A two-pole universal motor for a milling tool needs its stator iron. It runs on 230 V, 50 Hz, at 4.9 A. x is in mm, rearward from the tool's front face; y points sideways, z up, and angles run from +y toward +z.

- Rotor: 37.5 diameter, x = 62 to 129. The air gap is to be 0.35.
- Two field coils, wound in place by a needle, face each other along y.
- Housing: four ribs at 55, 125, 235 and 305 degrees seat the iron at radius 30, against a stop at x = 129. Flats at 30, 150 and 270 degrees come as near as 29.2 to the axis.
- Two 2.9 mm screws pass from the front into the housing at y = 0, z = 23.2 and -23.2.
- A flat switch rod slides past at the -y side, with its inner face 25.3 from the axis.
- Fan air flows along the outside.
- Output: 20,000 motors a year.

The field alternates at 50 Hz, so solid iron would heat up. I stack 0.5 mm sheets of M400-50A, 134 of them for 67 mm, stamped and interlocked in the die. An epoxy coat insulates the coil pockets.

The bore is 38.2 mm, which gives the 0.35 mm gap. Each pole has a 23 mm wide core and thin tips that spread it over about 124 degrees of the rotor. Between the tips 18 mm stay open for the winding needle.

The outline is a 60 mm circle, cut where neighbours need room. Flats 25 mm from the axis let the switch rod pass with 0.3 mm of clearance and leave a way for air. Six shallow flats at 29 mm clear the housing's flats, and arcs remain where the ribs hold.

The 3.2 mm screw holes sit in small lugs that reach into the pockets. Only 0.8 mm of each hole cuts into the yoke, so 4.2 mm of iron still carries the flux there. The lugs' webs are 1.1 mm, over two sheet thicknesses, which stamps cleanly.

The part in CadQuery (millimetres):

```python
"""Stator stack."""

import math

import cadquery as cq

BODY_R = 33.5
STACK_X = 62
STACK_L = 67
STATOR_R, STATOR_FLAT, STATOR_HEX, YOKE, HORN, POLE_W, POLE_GAP, TIE_Z, TIE_HOLE = 30, 25, 29, 6, 0.8, 23, 18, 23.2, 3.2
ROTOR_R = 18.75
AIR_GAP = 0.35


def across(x):
    """Workplane square to the spindle, in (y, z)."""
    return cq.Workplane("YZ", origin=(x, 0, 0))


def coil_room():
    """Room for the sides of the two field coils, over the length of the stack."""
    return (
        across(STACK_X)
        .circle(STATOR_R - YOKE)
        .circle(ROTOR_R + AIR_GAP + HORN)
        .extrude(STACK_L)
        .cut(across(STACK_X).rect(2 * STATOR_R, POLE_W).extrude(STACK_L))
        .intersect(across(STACK_X).rect(2 * (STATOR_FLAT - YOKE), 2 * STATOR_R).extrude(STACK_L))
    )


ties = across(STACK_X).pushPoints([(0, TIE_Z), (0, -TIE_Z)])

stack = (
    across(STACK_X)
    .circle(STATOR_R)
    .extrude(STACK_L)
    .intersect(across(STACK_X).rect(2 * STATOR_FLAT, 2 * BODY_R).extrude(STACK_L))
    # clear of the housing's flats
    .intersect(across(STACK_X).polygon(6, 2 * STATOR_HEX / math.cos(math.pi / 6)).extrude(STACK_L))
    .cut(across(STACK_X).circle(ROTOR_R + AIR_GAP).extrude(STACK_L))
    # gaps between the pole tips
    .cut(across(STACK_X).rect(POLE_GAP, 2 * (ROTOR_R + 2 * HORN)).extrude(STACK_L))
    .cut(coil_room())
    .union(ties.circle(TIE_HOLE / 2 + 1.1).extrude(STACK_L))
    .cut(ties.circle(TIE_HOLE / 2).extrude(STACK_L))
)

result = stack
```
